In a wafer aligner, a camera below the top plate looks up at the wafer's lit edge. This part lets that view through and stops other light. Measure from the camera's axis, at the plate's upper face, where the part lies.

- The lens's stop is 147.6 below, the wafer 13.5 above.
- At the wafer the view runs from -43.5 to +43.5 along x, as a single line.
- The plate's own slot below is 94 x 6.
- A window 101 x 31, corners R1.5, lies above on foam. Its six M2.5 screws stand 3 x 2 at 35.5 x 16, centred on x -1.5, in metal bushes 4.2 across that press on this part.
- At most 1 mm thick, to keep the window low.
- Dry, indoors, 15 to 35 °C. 400 pieces a year.

The length of the slit follows from the rays. The farthest point, 43.5 at the wafer, crosses the plate's face at 43.5 x 147.6 / 161.1 = 40 mm from the axis. A slit 88 long with round ends is straight to 42.5, so it spares 2.5 mm there. It is 3 wide, inside the plate's slot of 6, so the mask alone sets the edge of the light.

Sheet of 0.5 mm is enough, because the part lies flat on the plate and the bushes clamp it. Their screws pass through holes of 2.9, which leaves each 4.2 bush a ring of metal to stand on.

The outline matches the window's, so the foam between them lies on the mask all round. I laser-cut it from 5052-H32, brush off the burrs and anodise it black against stray reflections.

The part in OpenSCAD (millimetres):

```openscad
// Slit mask.

$fn = 96;

CLEAR_M2_5 = 2.9;
OPTIC_X = 53.5;
WINDOW_L = 101;
WINDOW_W = 31;
WINDOW_R = 1.5;
WINDOW_SCREW_X = 52;
WINDOW_SCREWS = [35.5, 16, 3, 2];  // pitches and counts
MASK_T = 0.5;
SLIT_L = 88;
SLIT_W = 3;

module rounded_rectangle(l, w, r) {
    offset(r = r)
        square([l - 2 * r, w - 2 * r], center = true);
}

module slot(l, w) {
    hull()
        for (x = [-1, 1])
            translate([x * (l - w) / 2, 0])
                circle(d = w);
}

module grid(pitch_x, pitch_y, count_x, count_y) {
    for (i = [0 : count_x - 1], j = [0 : count_y - 1])
        translate([(i - (count_x - 1) / 2) * pitch_x,
                   (j - (count_y - 1) / 2) * pitch_y])
            children();
}

module mask() {
    linear_extrude(height = MASK_T)
        difference() {
            rounded_rectangle(WINDOW_L, WINDOW_W, WINDOW_R);
            slot(SLIT_L, SLIT_W);
            translate([WINDOW_SCREW_X - OPTIC_X, 0])
                grid(WINDOW_SCREWS[0], WINDOW_SCREWS[1], WINDOW_SCREWS[2], WINDOW_SCREWS[3])
                    circle(d = CLEAR_M2_5);
        }
}

mask();
```
